Twelve robot cables, three of 20 mm, three of 12 and six of 7, run up a fixed steel tube and twist 150° each way as the machine turns. The tube is 230 mm long with an 80 mm bore and 90 mm outside, and its plain ends would saw through the jackets. Design what the cables touch instead. It goes in from above, and a lip seal for a 90 mm shaft is later slipped down over it. Below the tube there is a 90 mm hole to pass. Above it the cables part and bend away forward, to the left and to the right. 300 a year, at up to 40 °C.

Cables that rub for years want a smooth, slippery wall and no edges. Acetal gives both, and at 300 a year I turn it from tube stock rather than pay for a mould. The outside is 80.08, a light press in the steel bore. The bore is 72, and the twelve cables fill about 37% of it, which leaves them room to shift as they twist.

A collar 88 across and 8 high rests on the tube's top, so the liner can't slide down, and it still passes through the 90 mm seal. The collar also gives enough wall for a 7 mm radius at the upper mouth, where the cables bend away. The lower end reaches 6 mm past the steel and has a 3 mm radius, about what its 4 mm wall allows.

The model, in OpenSCAD:

```openscad
// Tube liner.

$fn = 192;

LEAD_IN = 0.5;
PRESS = 0.04;  // interference on the diameter

// (diameter, length) of each step outside, along z from 0
TUBE_LINER = [[80 + 2 * PRESS, 236], [88, 8]];
BORE = 72;
LINER_MOUTHS = [3, 7];  // the harness touches only this; the radii of its lower and upper mouth

length = TUBE_LINER[0][1] + TUBE_LINER[1][1];
r = BORE / 2;
r_tube = TUBE_LINER[0][0] / 2;
r_collar = TUBE_LINER[1][0] / 2;
z_collar = TUBE_LINER[0][1];

function arc(centre, radius, from, to, steps = $fn / 4) =
    [for (i = [0 : steps])
        let (a = from + (to - from) * i / steps)
        centre + radius * [cos(a), sin(a)]];

module contour() {
    polygon(concat(
        // outside, with a lead-in on each outside corner
        [
            [r_tube - LEAD_IN, 0],
            [r_tube, LEAD_IN],
            [r_tube, z_collar],
            [r_collar - LEAD_IN, z_collar],
            [r_collar, z_collar + LEAD_IN],
            [r_collar, length - LEAD_IN],
            [r_collar - LEAD_IN, length]
        ],
        // bore, with rounded mouths
        arc([r + LINER_MOUTHS[1], length - LINER_MOUTHS[1]], LINER_MOUTHS[1], 90, 180),
        arc([r + LINER_MOUTHS[0], LINER_MOUTHS[0]], LINER_MOUTHS[0], 180, 270)
    ));
}

rotate_extrude() contour();
```
